Needed: the nut that clamps a soft arm's hollow stem to its mounting plate. It is tightened and undone from above, by hand, when an arm is changed.

Measured upward from the plate's top face:
- The stem carries an M33 x 1.5 thread, full from 2 to 10 mm. The plate's hole is 33.5 mm. A 3.2 mm slot runs from it to 23 mm radius, for a dowel that keeps the stem from turning.
- Above the thread the stem runs on to 58 mm, at most 31 mm across. A support sits on it from 31 mm up, and comes off before the nut does.
- A lid surrounds the nut up to 5 mm, with a 46 mm hole on the same axis.
- Four M3 screws stand round it at 30 mm radius, with their tips at 8.5 mm. The tightening tool has to swing past them.
- Four soft 2 mm tubes rise through the lid, also at 30 mm radius, to well above the nut. The tool must not drag on them.

The nut holds 5 N of hanging weight and 0.3 N m of tilt. The plate is acrylic, so pressure on it should be spread. Ten are made a year, for dry indoor use.

The loads are tiny; reach is the problem. The nut sits in a 46 mm well with screws standing round it, so a spanner on its flanks would have almost nothing to grip above the screw tips. I drive it from its top face with a pin spanner instead, forked to straddle the stem.

It is turned from 6061-T6 bar, 44 mm across, which leaves 1 mm all round in the lid. Its ring bears on the acrylic over a width of 4.75 mm. At 10 mm high, its face stands 1.5 mm above the screws, so the spanner swings over them. It can't pass the tubes: stop short of them and move the pins on to the next holes. That height also uses all 8 mm of full thread.

Six holes, 2.5 mm across and 4 deep, take the pins. At 19.2 mm radius they lie near the middle of the wall, with 1.45 mm to the thread and 1.55 mm to the outside. The outer edges have 0.5 mm chamfers.

CAD program (FreeCAD, mm):

```python
"""Ring nut."""

import FreeCAD as App
import Part
from FreeCAD import Vector

stem_thread_d = 33
lead_in = 0.5
nut_d, nut_h = 44, 10  # its face stands above the screws round it, so that a pin spanner swings over them
nut_pins, nut_pin_d, nut_pin_r, nut_pin_depth = 6, 2.5, 19.2, 4


def sleeve(d, bore, h):
    return Part.makeCylinder(d / 2, h).cut(Part.makeCylinder(bore / 2, h))


nut = sleeve(nut_d, stem_thread_d, nut_h)
rims = [e for e in nut.Edges if isinstance(e.Curve, Part.Circle) and abs(e.Curve.Radius - nut_d / 2) < 1e-6]
nut = nut.makeChamfer(lead_in, rims)

pin_hole = Part.makeCylinder(nut_pin_d / 2, nut_pin_depth, Vector(nut_pin_r, 0, nut_h - nut_pin_depth))
nut = nut.cut([pin_hole.rotated(Vector(0, 0, 0), Vector(0, 0, 1), i * 360 / nut_pins) for i in range(nut_pins)])

result = nut
Part.show(result)
```
